- The soft half of an air valve in a hand-held engraving pen: a metal nozzle presses on it to stop the air.
- It is carried by a brass block 6 mm square and 5 mm long, with a 3 mm through hole that has a 3.6 mm countersunk mouth. The block's rear face is the datum.
- The nozzle has a flat rim 1.8 mm across round a 1 mm hole. Shut, the rim stands 2.2 mm behind the datum, on the hole's axis; open, it backs off by up to 0.75 mm.
- Air then spreads outward over the piece and runs forward along the block's four flats, which must stay clear.
- It must stay in place without glue, in oiled air at up to 8 bar.
- 5,000 a year; one small mould is allowed.

Oiled air calls for nitrile rubber, and a headed plug of this size is a simple compression moulding.

The head is 2.5 mm thick, so the nozzle sinks in 0.3 mm, or 12%. When the nozzle backs off 0.75 mm, a gap of 0.45 mm opens, more than the 0.25 mm at which a 1 mm hole flows freely. At 5.8 mm across, the head stays inside the block's flats and leaves the air passages open.

The stem is 3.6 mm across in a 3 mm hole and holds by its own squeeze. Squeezed to 3 mm, its 2.8 mm of length grows to about 4 mm, which the 5 mm hole has room for. A 0.5 mm radius brings its end down to 2.6 mm, so it starts easily.

The mould parts under the head, which keeps flash off the sealing face.

The model, in OpenSCAD:

```openscad
/* Seal. Its origin is under the head. */

$fn = 96;

SEAL_D = 5.8;
SEAL_L = 2.5;
SEAL_STEM_D = 3.6;
SEAL_STEM_L = 2.8;
FILLET_R = 0.5;

// Quarter circle, counterclockwise from angle start
function quarter_arc(center, r, start) = [
    for (i = [0 : $fn / 4])
        let (a = start + i * 360 / $fn)
        center + r * [cos(a), sin(a)]
];

module seal() {
    rotate_extrude()
        polygon(concat(
            [[0, -SEAL_STEM_L]],
            quarter_arc([SEAL_STEM_D / 2 - FILLET_R, -SEAL_STEM_L + FILLET_R], FILLET_R, -90),
            [[SEAL_STEM_D / 2, 0], [SEAL_D / 2, 0]],
            quarter_arc([SEAL_D / 2 - FILLET_R, SEAL_L - FILLET_R], FILLET_R, 0),
            [[0, SEAL_L]]
        ));
}

seal();
```
